The motor controller of a robot base hangs under two frame rails, below an open tray. This part closes its case and carries its weight. Datum: the middle of the case's underside.

- The lower half is a tray of folded sheet. Its front and rear walls have outer faces at ±50.2 mm and are 50.5 mm high. Its floor is 165.4 mm wide; sides and top are open.
- Each wall has 2.7 mm pilot holes at ±76.5 mm across, 26 mm up. Sockets and vents take up the walls out to ±69 mm.
- The rails' undersides lie 52 mm up. M4 screws come down through them at ±75 mm across, ±28 mm fore and aft.
- A round power socket needs a 16 mm hole on top, 54 mm left and 12 mm forward.
- Nothing dropped from above may reach the board.
- Hanging load: 20 N with shock.
- Removable for service; ten a year.

Small objects will fall through the tray, so the top has no vents; its only openings are filled by the power socket and the nuts.

The cover is folded from 1.5 mm 5052-H32, laser-cut and tumbled. It measures 169 × 104 × 52 mm and closes the top and both open sides. At each corner a flange turns 14 mm round the lower half's wall. It ends 70.5 mm from the middle, 1.5 mm short of the sockets and vents, and has 0.3 mm of play to the wall. The flanges are folded first, then the two sides. They stop 4.5 mm below the top, clear of its bends.

A 4.2 mm hole in each flange passes a tapping screw into the pilot hole behind it. On top, four 5.4 mm holes take clinch nuts for the rail screws, since 1.5 mm of sheet gives an M4 thread only two turns. Each nut carries about 5 N. The power socket gets a 16.2 mm hole.

The part in FreeCAD (millimetres):

```python
"""Controller cover."""

import math

import FreeCAD as App
import Part
from FreeCAD import Vector

BOX_W = 169
BOX_L = 104
BOX_H = 52
SHEET_T, BEND_R = 1.5, 1.5
LAP_W, LAP_H, PAN_PLAY = 14, 47.5, 0.3
CASE_SCREW_X = 76.5
CASE_SCREW_Z = 26
CASE_CLEAR_D = 4.2
HANGER_X, HANGER_Y, CLINCH_HOLE_D = 75, 28, 5.4
INLET_AT = (-54, 12)
PANEL_HOLE_D = 16.2
WALL_Y = BOX_L / 2 - SHEET_T - PAN_PLAY
BEND_OUT = BEND_R + SHEET_T


def cover_top():
    """The holes of the cover's top, which its nuts and the inlet fill."""
    z = BOX_H - SHEET_T
    holes = [
        Part.makeCylinder(CLINCH_HOLE_D / 2, SHEET_T, Vector(x, y, z))
        for x in (-HANGER_X, HANGER_X)
        for y in (-HANGER_Y, HANGER_Y)
    ]
    holes.append(Part.makeCylinder(PANEL_HOLE_D / 2, SHEET_T, Vector(*INLET_AT, z)))
    return holes


def channel(width, height, length):
    """A bent U of the case's sheet, standing on its base."""
    x = width / 2 - BEND_OUT  # centres of the bends
    y = BEND_OUT
    sides = []
    for r in (BEND_OUT, BEND_R):
        d = r * math.sqrt(0.5)
        sides.append([
            Part.LineSegment(Vector(-x - r, height, 0), Vector(-x - r, y, 0)).toShape(),
            Part.Arc(Vector(-x - r, y, 0), Vector(-x - d, y - d, 0), Vector(-x, y - r, 0)).toShape(),
            Part.LineSegment(Vector(-x, y - r, 0), Vector(x, y - r, 0)).toShape(),
            Part.Arc(Vector(x, y - r, 0), Vector(x + d, y - d, 0), Vector(x + r, y, 0)).toShape(),
            Part.LineSegment(Vector(x + r, y, 0), Vector(x + r, height, 0)).toShape(),
        ])
    outer, inner = sides
    right = Part.LineSegment(Vector(x + BEND_OUT, height, 0), Vector(x + BEND_R, height, 0)).toShape()
    left = Part.LineSegment(Vector(-x - BEND_R, height, 0), Vector(-x - BEND_OUT, height, 0)).toShape()
    section = Part.Face(Part.Wire(outer + [right] + inner[::-1] + [left]))
    return section.extrude(Vector(0, 0, length))


shell_l = BOX_L - 2 * BEND_OUT
shell = channel(BOX_W, BOX_H, shell_l)
shell.Placement = App.Placement(Vector(0, -shell_l / 2, BOX_H), App.Rotation(Vector(1, 0, 0), -90))

top_w = BOX_W - 2 * (BEND_OUT + SHEET_T)
top = Part.makeBox(top_w, 2 * WALL_Y, SHEET_T, Vector(-top_w / 2, -WALL_Y, BOX_H - SHEET_T))

# four flanges that lap round the pan
laps = []
for side in (-1, 1):
    lap = channel(BOX_L, LAP_W, LAP_H)
    lap.Placement = App.Placement(Vector(side * BOX_W / 2, 0, 0), App.Rotation(Vector(0, 0, 1), side * 90))
    laps.append(lap)

part = shell.multiFuse([top] + laps).removeSplitter()

screw_holes = [
    Part.makeCylinder(CASE_CLEAR_D / 2, 2 * BOX_L, Vector(x, -BOX_L, CASE_SCREW_Z), Vector(0, 1, 0))
    for x in (-CASE_SCREW_X, CASE_SCREW_X)
]
for hole in screw_holes + cover_top():
    part = part.cut(hole)

result = part.removeSplitter()
Part.show(result)
```
